Between the lower blade rows of a one-piece pump rotor stand four fixed rows that slow the gas and pass it downward. No whole ring can get past the rotor's blades, so each row is two equal halves, slid in sideways: eight per pump, 3,200 a year. Heights are from the seat.

- Seat: a ring with a 192 mm bore, 196.92 mm outside.
- Above: a spacer with a 192 mm bore clamps the row; its skirt, 197 mm inside, surrounds it. The clamping force is 620 N.
- Rotor: hub 128 mm across between the rows. Blades 190 mm across turn 1 mm below the seat and 5 mm above it, at 36,000 rpm, clockwise seen from above.
- The rotor blades below lie at 20°, top edge leading.
- High vacuum; gas forces are negligible.

At 3,200 halves a year milling would cost too much, and flat 20° blades can be bent from sheet. I use 0.61 mm 5052-H32, which takes the bend without cracking. A turret punch cuts the outline and a 0.8 mm slit along three sides of each blade; a finger punch on the brake then sets the blades.

Each half has 17 blades, 25 mm long and 9 mm wide, bent up 20° against the rotor's slope. Since they come out of the sheet itself, they cannot overlap. The webs between them narrow to 2 mm near the hub, and the strips left at the half's two ends to 0.9 mm.

The bent half is 3.7 mm high, which leaves 1.3 mm to the blades above. The inner edge, at 65 mm radius, clears the hub by 1 mm.

The outside is 196.7 mm, 0.15 mm clear of the skirt, and seat and spacer grip a rim 2.35 mm wide. The ends are cut back to leave 0.3 mm between the halves, so they cannot jam before they are centred.

CAD program (build123d, mm):

```python
"""Pressed stator."""

from math import cos, radians, sin, tan
from build123d import *

BLADE_GAP = 1
PRESSED_ROW = (4, 64, 34, 20, 0.61)  # height allowed, radius of the rotor's hub, blades in both halves, their angle, thickness
TAB_AT, TAB_SPAN, TAB_CHORD, SLIT = 81.5, 25, 9, 0.8  # a pressed blade, and the slit round it
RIM_D = 196.7
SPLIT = 0.3
UP = (Align.CENTER, Align.CENTER, Align.MIN)


def polar(r, angle, z=0):
    return (r * cos(radians(angle)), r * sin(radians(angle)), z)


_, hub, count, angle, t = PRESSED_ROW
root, mitre = Vector(-TAB_CHORD / 2, t / 2), Vector(t / 2 * tan(radians(angle / 2)), -t / 2)
web, tip, across = root.X - SLIT - t, root + polar(TAB_CHORD, angle), Vector(polar(t / 2, angle - 90))
with BuildPart() as vane:  # cut free on three sides and bent up from its web
    with BuildSketch(Plane.YZ):
        Polygon((web, 0), root + mitre, tip + across, tip - across, root - mitre, (web, t), align=None)
    extrude(amount=TAB_SPAN / 2, both=True)
with BuildPart() as half:
    with BuildSketch():
        Circle(RIM_D / 2)
        Circle(hub + BLADE_GAP, mode=Mode.SUBTRACT)
        split(bisect_by=Plane.ZX.offset(SPLIT / 2))
    extrude(amount=t)
    with PolarLocations(TAB_AT, count // 2, 180 / count, 180):
        Box(TAB_SPAN + 2 * SLIT, TAB_CHORD + 2 * SLIT, t, align=UP, mode=Mode.SUBTRACT)
        add(vane.part)

result = half.part
```
